- Holds a servo motor's tachometer, sensor board and signal sockets, and carries the encoder's support. Datum: the rear face of the motor's shield, on the axis; angles run from the horizontal on the right, seen from the drive end, top at 90 degrees.
- Shield: recess 118 mm diameter, 6 mm deep; M5 threads on a 98 mm circle at 45 degrees; 4 mm pin at 0 degrees.
- Tachometer stack: 76 mm diameter, 5 to 17 mm back. Its ear, 5 mm wide and reaching 41 mm out, lies at 200 degrees and must swing 3 degrees each way. Three M3 clamps at radius 43 mm, from 30 degrees.
- Board: three M3 spacers at radius 43 mm, from 60 degrees, standing 14 mm back.
- Two M23 sockets, 25 mm square, M2.5 on a 19.8 mm square, 20.5 mm back, at 67.5 and 112.5 degrees.
- Encoder support: 121.9 mm diameter, seated 40 mm back, three M4 at radius 53.5 mm, from 90 degrees.
- Cover: meets it 44 mm back, four M4 at radius 68 mm, from 45 degrees.
- IP65; 3,000 yearly.

Many seats at different depths around one axis suit a die casting that is then turned. I use A380 and turn it from both sides, so the tachometer and the encoder's support run true to the spigot.

- **Front:** a spigot 117.9 mm in diameter and 6.3 mm long with an O-ring groove. It bears on its end face and leaves a 0.3 mm seam outside. The M5 screws go in from inside, through a 4.5 mm floor, so they need no seals.
- **Tachometer:** a bore of 76.1 mm with a ledge. The gap for the ear is 9.2 mm wide, which gives 2.1 mm or 3 degrees each way.
- **Bosses:** six at one level take the clamps and spacers. Three pillars rise to the encoder support's seat.
- **Sockets:** two pads milled flat, 66 mm from the axis. The M2.5 threads are blind, so no water passes the gasket.
- **Rear:** a rim 140 mm across with four lugs for the cover and a step for its O-ring.

The part in CadQuery (millimetres):

```python
"""Feedback housing."""

import math
import cadquery as cq

FLANGE_T = 17
HOUSING_L = 343
SHIELD_L = 26
FEEDBACK_L = 44
HOUSING_X = -FLANGE_T
SHIELD_X = HOUSING_X - HOUSING_L
FEEDBACK_X = SHIELD_X - SHIELD_L
TOP = 90
STOCK = 0.6                     # machining stock on the die castings
LEAD_IN = 0.5
PLAY = 0.05                     # a side, off each spigot
PITCH = {2.5: 0.45, 3: 0.5, 4: 0.7, 5: 0.8, 8: 1.25, 10: 1.5}
TAP_DRILL = {2.5: 2.05, 3: 2.5, 4: 3.3, 5: 4.2, 8: 6.8, 10: 8.5}
CLEARANCE = {2.5: 2.9, 3: 3.4, 4: 4.5, 5: 5.5, 8: 9}
PIN_HOLE_D = 4.1
FEEDBACK_SPIGOT_R, FEEDBACK_SPIGOT_L = 59, 6
FEEDBACK_SCREW_R = 49
FEEDBACK_PIN = (FEEDBACK_SCREW_R, 0)  # clocks the feedback housing on the shield
FEEDBACK_R, RIM_R, RIM_T, SEAM = 63, 70, 3.5, 0.3
FEEDBACK_FLOOR = 1.5
FEEDBACK_RIBS = [TOP] + [side + turn for side in (0, 180, 270) for turn in (-15, 0, 15)]
LUG_CIRCLE_R = 68
LUG_R = 5.5
LUG_BOSS_L = 13
LUG_THREAD = 8.5
LUG_EDGE = 1.5
SOCKET_ANGLES, SOCKET_X = (TOP + 22.5, TOP - 22.5), -406.5
PAD_H, PAD_W, PAD_CUT, PAD_CUT_SHIFT = 66, 38, (42, 42, 4), 4
SOCKET_HOLE_D = 20
SOCKET_HOLES = 19.8
SOCKET_THREAD = 5.2             # blind, so that no water passes the gasket
CARRIER_R = 61
CARRIER_SEAT = 4
CARRIER_SCREW_R, CARRIER_SCREW_ANGLE, CARRIER_THREAD = 53.5, TOP, 10
SLOTS = 36
BELT_ANGLE = 180 / SLOTS        # the middle of the first phase's first pair of slots; the feedback is timed from it
POLES = 6
TACHO_R = 38
TACHO_SHEETS = 24
TACHO_X = -391
TACHO_SHEET = 0.5
TACHO_L = TACHO_SHEET * TACHO_SHEETS
TACHO_EAR_ANGLE = 135
EAR_GAP_W = 9.2
TACHO_TURN = BELT_ANGLE + 360 / POLES
CLAMP_H = 3
TACHO_CLAMP_R, TACHO_CLAMP_ANGLE, SPACER_ANGLE = 43, 30, 60
TACHO_BOSS_X = TACHO_X - TACHO_L + CLAMP_H
O_RING_GROOVE = {3: (2.4, 4), 2: (1.6, 2.65)}  # cord: depth, width, for 20% squeeze


def spigot(radius, face, end, reach):
    """The turned outline of a spigot."""
    way = math.copysign(1, face - end)
    return [(radius - PLAY - 0.8, end), (radius - PLAY, end + way * 0.8), (radius - PLAY, face), (reach, face)]


def bore(radius, mouth, floor, inner, lead=(LEAD_IN, LEAD_IN)):
    """The turned outline of a bore with its lead-in."""
    way = math.copysign(1, floor - mouth)
    return [(radius + lead[0], mouth), (radius, mouth + way * lead[1]), (radius, floor), (inner, floor)]


FEEDBACK_SPIGOT = spigot(FEEDBACK_SPIGOT_R, -SEAM, FEEDBACK_SPIGOT_L, 72)
FEEDBACK_REGISTER = [(CARRIER_R + 2.7, -FEEDBACK_L), (CARRIER_R + 2.7, 1.6 - FEEDBACK_L)] + \
    bore(CARRIER_R, 1.6 - FEEDBACK_L, CARRIER_SEAT - FEEDBACK_L, 49)
FEEDBACK_TACHO_SEAT = [(47, TACHO_BOSS_X - FEEDBACK_X)] + \
    bore(TACHO_R + 0.05, TACHO_BOSS_X - FEEDBACK_X, TACHO_X - FEEDBACK_X, 34.5)


def polar(radius, angle):
    return radius * math.cos(math.radians(angle)), radius * math.sin(math.radians(angle))


def circle_of(radius, count, first=0):
    return [polar(radius, first + k * 360 / count) for k in range(count)]


def square_of(side):
    return circle_of(side / math.sqrt(2), 4, 45)


def rounding(before, corner, after):
    """Start, middle and end of the arc that rounds a corner; the bare corner if it has no radius."""
    tip = cq.Vector(*corner[:2])
    if len(corner) == 2:
        return [tip]
    back, on = ((cq.Vector(*p[:2]) - tip).normalized() for p in (before, after))
    half, radius = back.getAngle(on) / 2, corner[2]
    return [tip + back * (radius / math.tan(half)),
            tip + (back + on).normalized() * (radius / math.sin(half) - radius),
            tip + on * (radius / math.tan(half))]


def turned(corners):
    """A solid turned about Z from (r, z) corners, the first one sharp; a third number rounds that corner."""
    profile = cq.Workplane("XZ").moveTo(*corners[0])
    for before, corner, after in zip(corners, corners[1:], corners[2:] + corners[:1]):
        start, *arc = rounding(before, corner, after)
        profile = profile.lineTo(start.x, start.y)
        if arc:
            profile = profile.threePointArc(*[(p.x, p.y) for p in arc])
    return profile.close().revolve(360, (0, 0), (0, 1))


def above(path, z):
    """All that lies between a turned outline and the level z: what the tool takes away."""
    return turned(path + [(path[-1][0], z), (path[0][0], z)])


def band(inner, outer, z0, z1):
    """A plain ring."""
    return turned([(inner, z0), (outer, z0), (outer, z1), (inner, z1)])


def seal_groove(radius, middle, cord):
    depth, width = O_RING_GROOVE[cord]
    return band(radius - depth, radius + 1, middle - width / 2, middle + width / 2)


def drill_depth(d, thread):
    return thread + 2.5 * PITCH[d]


def tapped_hole(d, thread):
    """A blind tapped hole along -Z with its drill point."""
    core, depth = TAP_DRILL[d] / 2, drill_depth(d, thread)
    return turned([(0, 1), (d / 2, 1), (d / 2, -thread), (core, -thread), (core, -depth),
                   (0, -depth - core * math.tan(math.radians(20)))])


def tapped_holes(plane, points, d, thread):
    """Tapped holes into a plane at its local points."""
    hole = tapped_hole(d, thread).val()
    return cq.Workplane(plane).pushPoints(points).eachpoint(lambda loc: hole.moved(loc), True)


def level(z):
    return cq.Workplane("XY", origin=(0, 0, z))


def rounded_rect(workplane, length, width, radius):
    return workplane.rect(length - 2 * radius, width - 2 * radius).offset2D(radius)


def radial(radius, angle, z):
    """A plane on a cylinder about Z; its own Z points outward."""
    return cq.Plane(origin=(*polar(radius, angle), z), xDir=(0, 0, 1), normal=(*polar(1, angle), 0))


def upward(z):
    """Holes in this plane are drilled along +Z."""
    return cq.Plane(origin=(0, 0, z), xDir=(-1, 0, 0), normal=(0, 0, -1))


def pad_plane(angle):
    """The face of a signal socket's pad: X along the shaft, Z outward."""
    return radial(PAD_H, angle, SOCKET_X - FEEDBACK_X)


def ribbed_body(z, height):
    """The drafted body with its ribs and socket pads."""
    ribbed = level(z).circle(FEEDBACK_R).extrude(1)
    rib = rounded_rect(level(z).center(RIM_R - 5.4, 0), 10, 4, 1.7).extrude(1)
    pad = rounded_rect(level(z).center(PAD_H + 1.2 - 14 / 2, 0), 14, PAD_W + 1, 1.7).extrude(1)
    for a in FEEDBACK_RIBS + [45 + 90 * k for k in range(4)]:
        ribbed = ribbed.union(rib.rotate((0, 0, 0), (0, 0, 1), a))
    for a in SOCKET_ANGLES:
        ribbed = ribbed.union(pad.rotate((0, 0, 0), (0, 0, 1), a))
    ribbed = (
        ribbed.edges("|Z")
        .filter(lambda e: abs(math.hypot(e.Center().x, e.Center().y) - FEEDBACK_R) < 0.01)
        .fillet(0.6)
    )
    return ribbed.faces("<Z").wires().toPending().extrude(height, combine=False, taper=1)


def feedback_casting():
    """Origin on the rear face of the shield; Z points forward to the drive end, so depths back are negative."""
    end, rim, front, shoulder = -FEEDBACK_L - STOCK, RIM_T - FEEDBACK_L, FEEDBACK_SPIGOT_L + STOCK, STOCK - SEAM
    ledge, seat_top, carrier_seat = TACHO_X - FEEDBACK_X - STOCK, TACHO_BOSS_X - FEEDBACK_X - STOCK, CARRIER_SEAT - FEEDBACK_L - STOCK
    casting = turned([(0, front), (FEEDBACK_SPIGOT_R + 0.5, front), (FEEDBACK_SPIGOT_R + 0.8, shoulder), (FEEDBACK_R - 0.9, shoulder),
                      (FEEDBACK_R - 0.2, rim + 3.5, 1.5), (PAD_H - 0.4, rim + 3.5, 1), (PAD_H - 0.2, rim), (RIM_R - 0.2, rim, 0.8), (RIM_R, end), (0, end)])
    casting = casting.union(ribbed_body(rim - 0.5, shoulder - rim + 0.5))

    fillers = (
        level(end)
        .pushPoints([polar(FEEDBACK_R + 1.2, TOP + side * 39.5) for side in (1, -1)])  # between lug and pad
        .circle(3)
        .extrude(1)
    )
    lugs = (
        level(end)
        .polarArray(LUG_CIRCLE_R - 2, 45, 360, 4)
        .slot2D(4 + 2 * LUG_R, 2 * LUG_R)
        .extrude(1)
        .union(fillers)
        .faces("<Z").wires().toPending()
        .extrude(LUG_BOSS_L + STOCK, combine=False, taper=2)
        .edges(">Z").fillet(LUG_EDGE)
    )
    casting = casting.union(lugs)

    casting = casting.cut(turned([
        (0, end), (CARRIER_R - 0.5, end), (CARRIER_R - 0.8, carrier_seat), (59.5, carrier_seat), (58.5, -4.5, 1), (55.2, -4.5, 1),
        (54.8, FEEDBACK_FLOOR, 1), (41.6, FEEDBACK_FLOOR, 1), (40.9, seat_top), (TACHO_R - 0.4, seat_top), (TACHO_R - 0.8, ledge),
        (35.5, ledge), (35.3, ledge + 3.4), (38, ledge + 3.4, 1), (38.5, front), (0, front)]))

    pillars = rounded_rect(
        level(FEEDBACK_FLOOR + 1).polarArray(CARRIER_SCREW_R - 4.4 + 18 / 2, CARRIER_SCREW_ANGLE, 360, 3), 18, 8.8, 4
    ).extrude(carrier_seat - FEEDBACK_FLOOR - 1, taper=0.7)
    casting = casting.union(pillars.intersect(cq.Workplane("XY").cylinder(2 * FEEDBACK_L, FEEDBACK_SPIGOT_R + 0.6)))

    posts = (  # for the tachometer's clamps and the board's spacers
        level(FEEDBACK_FLOOR + 1)
        .pushPoints(circle_of(TACHO_CLAMP_R, 3, TACHO_CLAMP_ANGLE) + circle_of(TACHO_CLAMP_R, 3, SPACER_ANGLE))
        .circle(3.9)
        .extrude(seat_top - FEEDBACK_FLOOR - 1, taper=2)
    )
    casting = casting.union(posts)

    ear_gap = (  # the gap for the ear
        level(ledge + 2 * STOCK)
        .center(TACHO_R + 1, 0)
        .rect(10, EAR_GAP_W)
        .extrude(-TACHO_L, taper=-2)
        .rotate((0, 0, 0), (0, 0, 1), TACHO_TURN + TACHO_EAR_ANGLE)
    )
    leads = (  # leads for the cover screws
        level(end)
        .pushPoints(circle_of(LUG_CIRCLE_R, 4, 45))
        .circle(1.6)
        .extrude(6, taper=3)
    )
    return casting.cut(ear_gap).cut(leads)


def feedback_threads():
    """Tapped from the rear: level, circle, count, first angle, size, length."""
    return [(-FEEDBACK_L, LUG_CIRCLE_R, 4, 45, 4, LUG_THREAD),
            (CARRIER_SEAT - FEEDBACK_L, CARRIER_SCREW_R, 3, CARRIER_SCREW_ANGLE, 4, CARRIER_THREAD),
            *[(TACHO_BOSS_X - FEEDBACK_X, TACHO_CLAMP_R, 3, angle, 3, 8) for angle in (TACHO_CLAMP_ANGLE, SPACER_ANGLE)]]


housing = (
    feedback_casting()
    .cut(above([(0, FEEDBACK_SPIGOT_L)] + FEEDBACK_SPIGOT, FEEDBACK_SPIGOT_L + 1))
    .cut(seal_groove(FEEDBACK_SPIGOT_R, FEEDBACK_SPIGOT_L / 2, 2))
    .cut(above([(RIM_R + 5, -FEEDBACK_L)] + FEEDBACK_REGISTER, -FEEDBACK_L - 1))
    .cut(above(FEEDBACK_TACHO_SEAT, TACHO_BOSS_X - FEEDBACK_X - 1))
)
screw_holes = (
    level(FEEDBACK_FLOOR)
    .pushPoints(circle_of(FEEDBACK_SCREW_R, 4, 45))
    .circle(CLEARANCE[5] / 2)
    .extrude(FEEDBACK_SPIGOT_L, both=True)
)
pin_hole = (
    level(FEEDBACK_FLOOR)
    .pushPoints([FEEDBACK_PIN])
    .circle(PIN_HOLE_D / 2)
    .extrude(FEEDBACK_SPIGOT_L, both=True)
)
housing = housing.cut(screw_holes).cut(pin_hole)

for z, radius, count, angle, d, thread in feedback_threads():
    points = [(-u, v) for u, v in circle_of(radius, count, angle)]
    housing = housing.cut(tapped_holes(upward(z), points, d, thread))

for plane in map(pad_plane, SOCKET_ANGLES):
    pad_cut = rounded_rect(cq.Workplane(plane).center(PAD_CUT_SHIFT, 0), *PAD_CUT).extrude(5)
    socket_hole = cq.Workplane(plane).circle(SOCKET_HOLE_D / 2).extrude(-10)
    housing = (
        housing.cut(pad_cut)
        .cut(socket_hole)
        .cut(tapped_holes(plane, square_of(SOCKET_HOLES), 2.5, SOCKET_THREAD))
    )

result = housing
```
